Where a servo's flat lead leaves the case, something must keep a 10 N tug and repeated bending away from the soldered joints inside. The lead is three 1.2 mm wires side by side at 1.25 mm pitch; it passes through a 1.1 mm wall in an opening 5.6 mm wide that two case parts close to a height of 2.9 mm, with the wires' centre 0.4 mm below the opening's middle. Behind the wall is a pocket 7.4 mm wide and 1.8 mm deep, and outside no more than 2 mm may stand out; 200,000 are needed a year, for use from −10 to 45 °C.

The case closes on this piece, so I let that closing do the gripping. The neck is 5.6 mm wide and 3.4 mm high in a 2.9 mm opening, which squeezes it by 0.5 mm onto the wires. That calls for rubber; nitrile stays flexible at −10 °C and shrugs off oil. It is compression of the neck alone that holds the wires, so the 10 N tug has to be tested.

A flange on each side of the wall, 7 mm wide, overlaps the opening by 0.7 mm at both edges and keeps the piece from being pulled out or pushed in. The inner flange is 0.9 mm thick and fits the pocket. The outer one stands out 1.4 mm and tapers by 10°, so the lead bends over rubber and not over the edge of the case.

The slot is 3.7 × 1.2 mm, which just encloses the three wires, and lies 0.4 mm below the middle to match them. A side core forms it in the mould.

CAD program (CadQuery, mm):

```python
"""Strain relief. The origin is in the case's outer face."""

import cadquery as cq

WALL = 1.1
WIRE_D, WIRE_PITCH, LEAD_Z = 1.2, 1.25, 2.6
RELIEF_Z, RELIEF_OUT, RELIEF_W, RELIEF_H, RELIEF_R, RELIEF_TAPER = 3, 1.4, 7, 3.4, 0.5, 10
RELIEF_NECK_W = 5.6
RELIEF_IN = 0.9

profile = cq.Sketch().rect(RELIEF_W, RELIEF_H).vertices().fillet(RELIEF_R).reset()

relief = cq.Workplane("XY", origin=(-WALL, 0, 0)).box(
    WALL, RELIEF_NECK_W, RELIEF_H, centered=(False, True, True)
)
relief = relief.union(
    cq.Workplane("YZ").placeSketch(profile).extrude(RELIEF_OUT, taper=RELIEF_TAPER)
)
# inner flange
relief = relief.union(
    cq.Workplane("YZ", origin=(-WALL, 0, 0)).placeSketch(profile).extrude(-RELIEF_IN)
)
relief = relief.cut(
    cq.Workplane("YZ")
    .center(0, LEAD_Z - RELIEF_Z)
    .slot2D(2 * WIRE_PITCH + WIRE_D, WIRE_D)
    .extrude(WALL + RELIEF_IN, both=True)
)

result = relief
```
